Design the worm for a thumb joint's gear. The joint must stay put under load with the motor off.

- Wheel: hardened steel, 29 teeth, module 0.4, 20° pressure angle, 4.8 mm wide, right-hand helix of 5.2°. Centre distance 8 mm.
- Motor at 290 rpm, joint at 10 rpm; 0.48 N m at most into the worm. The joint gives 3.6 N m at its peak, so the worm's thrust reaches 620 N, either way.
- Measured from the middle: radial bearings of 4.4 mm bore start 4.4 mm out on both sides. Thrust washers, 3 × 4.2 mm, have their faces 6.905 mm out.
- The motor's shaft is a hexagon, 2.47 mm across flats, whose end is 4.0 mm from the middle. It may carry no thrust.
- The worm enters through a 6.5 mm bore.
- Two a hand, 200 a year.

29:1 on 29 teeth means a single start. With a pitch diameter of 4.4 mm the lead angle is atan(0.4/4.4) = 5.2°, which matches the wheel and locks at a friction of 0.1.

620 N is a lot for such small teeth, so I wrap the thread round the wheel: 5.0 mm across at the throat, 5.9 at the ends, still inside the 6.5 mm bore. The flanks are the envelope of the wheel's own teeth, and four to five of them bear at once. The core keeps 3.4 mm and sees 16 × 480/(π × 3.44³) = 60 MPa in torsion.

Quenching would warp this thread, so it is turned and chased from bar that is already at 450 HB, then hard-chromed; 0.06 mm of backlash leaves room for the plating.

Both journals are ground to 4.385 mm, and their ends take the thrust. A hexagon socket 3 mm deep lets the motor's shaft slide, so that it feels only torque.

The part in CadQuery (millimetres):

```python
"""Large worm."""

import math
import cadquery as cq

WORM_SECTIONS, WORM_SWEEP = 8, 30  # the groove's sections in half a turn; degrees to each side of the wheel's mid plane in which the two touch
ADDENDUM = 1
WORM_ADDENDUM = 0.75
TIP_CLEARANCE = 0.2
PRESSURE_ANGLE, LEAST_FLANK = 20, 10
BACKLASH = 0.06  # off the worm's thread; 0.035 is left after plating, which allows centres 0.02 short with the throat 0.03 aside
RUNNING_FIT = 0.03
JOURNAL_FIT = 0.015
EDGE_BREAK = 0.15


class LARGE:
    """A module's own sizes, with those that follow from them."""
    m, teeth, worm_d, crest_d, crest_end, thread_end, turns = 0.4, 29, 4.4, 5.9, 2.5, 3.2, 5
    drive_af, journal, worm_end = 2.5, 4.4, 6.9
    centres = (m * teeth + worm_d) / 2
    lead = math.pi * m


def half_tooth(s, r, backlash=0):
    """Half the angle that one of the wheel's involute teeth fills at radius r, with the backlash beside it."""
    pitch = s.m * s.teeth / 2
    base = pitch * math.cos(math.radians(PRESSURE_ANGLE))
    involute = lambda r: math.tan(a := math.acos(min(base / r, 1))) - a
    return (s.lead / 2 + backlash) / (2 * pitch) + involute(pitch) - involute(r)


def worm_waist(s):
    """Radius of the arc on which the worm's crests wrap the wheel, and where it meets the full diameter."""
    arc = s.m * (s.teeth / 2 - WORM_ADDENDUM)
    return arc, math.sqrt(arc ** 2 - (s.centres - s.crest_d / 2) ** 2)


def tooth_flank(s, turn, side, radius, aside):
    """z of the helical wheel's flank over a point of the worm, when that point has turned so many degrees out of the wheel's mid plane."""
    x, y = radius * math.sin(math.radians(aside)), s.centres - radius * math.cos(math.radians(aside))
    middle = 2 * (math.pi * (turn - aside / 360) + x / s.worm_d) / s.teeth
    z = y * math.tan(middle)
    for _ in range(10):
        z = y * math.tan(middle + side * half_tooth(s, math.hypot(y, z), BACKLASH))
    return z


def worm_flank(s, turn, side, count=7):
    """(radius, z) up one flank of the groove, so many turns from the throat. It is the envelope of the wheel's tooth over its face, so that
    four to five teeth bear along lines; where it would overhang it is relieved for the tool."""
    tip, foot = s.m * (s.teeth / 2 + ADDENDUM + TIP_CLEARANCE), s.m * (s.teeth / 2 - WORM_ADDENDUM - TIP_CLEARANCE)
    flank = []
    for k in range(count):
        r = tip + (foot - tip) * k / (count - 1)
        radius = s.centres - r * math.cos(2 * math.pi * turn / s.teeth + side * half_tooth(s, r, BACKLASH))
        reach = max(side * tooth_flank(s, turn, side, radius, aside) for aside in range(-WORM_SWEEP, WORM_SWEEP + 1, 3))
        if flank:
            reach = max(reach, side * flank[-1][1] + (radius - flank[-1][0]) * math.tan(math.radians(LEAST_FLANK)))
        flank.append((radius, side * reach))
    return flank


def worm_groove(s, turn):
    """The groove's section in a plane through the axis; it winds right-handed."""
    low, high = ([cq.Vector(r, 0, z) for r, z in worm_flank(s, turn, side)] for side in (-1, 1))
    edges = [
        cq.Edge.makeSpline(low),
        cq.Edge.makeLine(low[-1], high[-1]),
        cq.Edge.makeSpline(high[::-1]),
        cq.Edge.makeLine(high[0], low[0]),
    ]
    return cq.Wire.assembleEdges(edges).moved(cq.Location(cq.Vector(0, 0, 0), cq.Vector(0, 0, 1), 360 * turn))


def worm_socket(s):
    """Depth of the hexagon for the motor's shaft, and of its pilot hole."""
    return 1.2 * s.drive_af, 1.6 * s.drive_af


s = LARGE

arc, reach = worm_waist(s)
socket, pilot = worm_socket(s)
crest, journal, end = s.crest_d / 2, (s.journal - JOURNAL_FIT) / 2, s.worm_end
half = [(crest, reach), (crest, s.crest_end), (journal, s.thread_end), (journal, end - EDGE_BREAK), (journal - EDGE_BREAK, end), (0, end)]
part = (
    cq.Workplane("XZ")
    .moveTo(crest, -reach)
    .threePointArc((s.centres - arc, 0), (crest, reach))
    .polyline(half[1:] + [(r, -z) for r, z in reversed(half[1:])], includeCurrent=True)
    .close()
    .revolve(360, (0, 0, 0), (0, 1, 0))
)
for half_turn in range(-s.turns, s.turns):
    part = part.cut(cq.Solid.makeLoft([worm_groove(s, (half_turn + k / WORM_SECTIONS) / 2) for k in range(WORM_SECTIONS + 1)]))

top = cq.Workplane("XY", origin=(0, 0, end))
part = part.cut(top.circle(s.drive_af / 2 - RUNNING_FIT).extrude(-pilot))
part = part.cut(top.polygon(6, 2 * s.drive_af / math.sqrt(3)).extrude(-socket, combine=False))

result = part
```
